Two stand-offs hold a plastic belt cover at its distance from a metal plate; that makes 3,000 a year.

Measured from the plate's face, the inside of the cover's end wall is at 34 mm. On the plate's side an M3 screw comes through and reaches 5.2 mm past the face. On the cover's side an M4 x 8 button-head screw passes a 2 mm wall. Both screws lie on the stand-off's own centreline.

The tighter of the two places has a turning pulley rim 9.5 mm from that centreline and the cover's side wall 6.4 mm from it on the other side. Loads are only the screws' tightening and a knock on the cover. The cover comes off whenever the belt is serviced, so the cover's screw must not loosen the stand-off. Dry, indoors.

Hexagon bar in 6061 needs only sawing, facing and tapping on a lathe, and its flats give a spanner a hold while the M3 screw is tightened. Thread locker on that screw is there to keep the post still when the cover comes off.

The bar is 8 mm across flats, or 9.2 mm across corners. From the centreline it reaches 4.6 mm, which leaves 1.8 mm to the cover's wall and 4.9 mm to the pulley's rim. It also leaves 2 mm of metal around the M4 thread at the flats.

The length is 34 mm, faced at both ends, so the cover's end wall rests on the post and cannot be bowed in by its screw.

One end is tapped M3 and the other M4, each 7.5 mm deep. That takes the 5.2 mm and 6 mm of screw with room to spare, and the two core holes stay 16.6 mm apart.

CAD program (build123d, mm):

```python
"""Post."""

from build123d import *

PITCH = {3: 0.5, 4: 0.7, 5: 0.8}
CORE = {3: 2.5, 4: 3.3, 5: 4.2}
TAP_LONG = 7.5
WALL = 2
CASE_L = 36
POST_FLATS = 8
DOWN = (Align.CENTER, Align.CENTER, Align.MAX)


def downward(x, y, z):
    return Location((x, y, z), (180, 0, 0))


def tapped(size, depth):
    """A blind thread; its core hole goes two pitches deeper."""
    Cylinder(size / 2, depth, align=DOWN, mode=Mode.SUBTRACT)
    Cylinder(CORE[size] / 2, depth + 2 * PITCH[size], align=DOWN, mode=Mode.SUBTRACT)


with BuildPart() as part:
    with BuildSketch():
        RegularPolygon(POST_FLATS / 2, 6, major_radius=False)
    extrude(amount=CASE_L - WALL)
    with Locations(downward(0, 0, 0)):
        tapped(3, TAP_LONG)
    with Locations((0, 0, CASE_L - WALL)):
        tapped(4, TAP_LONG)

result = part.part
```
